Each crank arm is drawn onto its splined spindle, and held there, by one of these. Take the spindle's end as z = 0, outboard positive.

The spindle has a 20 x 1 mm internal thread, 22 mm deep. On its end lies the arm's web, 2.5 mm thick with a 20.5 mm hole, and on that a steel washer, 23.5 mm across and 0.5 mm thick, so the clamping face is at z = 3. Around it is a 25 x 1 mm thread for a puller, 23.9 mm inside its crests, which ends at z = 7. The part must pass through that thread and stay below its end.

It is tightened to 40 N m, greased, with a 10 mm hexagon key, and comes out whenever the arm does. The spline carries the pedalling torque. Every gram counts. Two per crankset: 40,000 a year.

Greased, 40 N m on a 20 mm thread gives about 40 / (0.14 x 0.020) = 14 kN. A thread this large has area to spare, so the bolt can be aluminium and hollow. I turn and thread it from 7075 bar and broach the hexagon.

The head is 23.5 mm across, to pass the puller's thread, and 3.5 mm high, so it ends 0.5 mm below the eye's edge. The shank is 24 mm long and reaches 21 mm into the spindle, which engages about 20 mm of thread and spares the aluminium threads when the arm comes off often. A relief 2 mm wide under the head lets the thread run out.

The hexagon goes right through, so chips from the broach fall out. It is 10.5 mm long; the remaining 17 mm is bored to 15 mm to save mass. That bored part is the weakest section, about 100 mm². Even with the full clamp force it would see only 140 MPa.

The model, in CadQuery:

```python
"""Fixing bolt."""

import math

import cadquery as cq

BOLT_D = 20
HEAD_D, HEAD_H, BOLT_L, NECK_D, NECK_W = 23.5, 3.5, 24, 18.5, 2
HEX_AF, HEX_PILOT = 10.1, 10.3  # for a 10 key to ISO 2936
BOLT_BORE, BOLT_BORE_L = 15, 17
CHAMFER = 0.5


def turned(*section):
    """A section of (radius, z) points, revolved."""
    return cq.Workplane("XZ").polyline(section).close().revolve(360, (0, 0, 0), (0, 1, 0))


def screw_outside(thread, length, neck_d, neck_w, head_d, head_h):
    """From the tip over thread, relief and head; z = 0 under the head."""
    r, neck, head = thread / 2, neck_d / 2, head_d / 2
    return [(neck, -length), (r, r - neck - length), (r, -neck_w), (neck, -neck_w), (neck, 0), (head, 0), (head, head_h - CHAMFER), (head - CHAMFER, head_h)]


hexagon = cq.Workplane("XY").polygon(6, HEX_AF / math.cos(math.pi / 6)).extrude(BOLT_L, both=True)

bolt = (
    turned((0, -BOLT_L), *screw_outside(BOLT_D, BOLT_L, NECK_D, NECK_W, HEAD_D, HEAD_H), (0, HEAD_H))
    .faces("<Z").workplane()
    .cboreHole(HEX_PILOT, BOLT_BORE, BOLT_BORE_L)
    .cut(hexagon)
)

result = bolt
```
